- A weather cover for a satellite receiver on top of a drone; signals at 1.2 to 1.6 GHz must pass through it.
- Datum: the top of the round dish that it closes, z up, on the dish's axis.
- The dish's rim is 70 mm across outside and 66 mm inside. Its bore goes 3 mm deep.
- The receiver is 38 × 38 mm with 6 mm corners, is centred, and stands 4 mm above the rim. It must not be touched.
- IP54, sun, airflow, -20 to 55 °C.
- Opened only if the receiver fails.
- 120 per year.

The cover must let radio through, so it is plastic and thin over the antenna: 1.5 mm, a small part of a wavelength of about 190 mm. I print it from PA12 powder, which needs no mould at this volume, and lacquer it against water in the pores.

The roof's inner face lies 6.5 mm above the rim, 2.5 mm above the receiver. The roof stays flat out to a radius of 24.7 mm, because the receiver's rounded corners reach 24.4 mm. Beyond that it slopes down to the rim in two bevels, so water runs off.

A spigot 65.6 mm across and 2 mm deep centres the cover in the dish. The 0.2 mm of play all round takes the adhesive. A bond seals the whole rim without screws, and metal stays away from the antenna.

The part in build123d (millimetres):

```python
"""Radome."""

from build123d import *

DISH_D = 70
RADOME_H = 8


def outline(points, plane=Plane.XY, radius=0):
    """A closed sketch through points, with round corners if radius is given."""
    with BuildSketch() as sketch:
        with BuildLine():
            Polyline(*points, close=True)
        make_face()
        if radius:
            fillet(sketch.vertices(), radius)
    return plane * sketch.sketch


r = DISH_D / 2
section = outline([(r, 0), (r - 3, RADOME_H - 3), (r - 10, RADOME_H), (0, RADOME_H), (0, RADOME_H - 1.5), (r - 10.3, RADOME_H - 1.5), (r - 4, RADOME_H - 4.2), (r - 4, -2), (r - 2.2, -2), (r - 2.2, 0)], Plane.XZ)
with BuildPart() as part:
    revolve(section, Axis.Z)

result = part.part
```
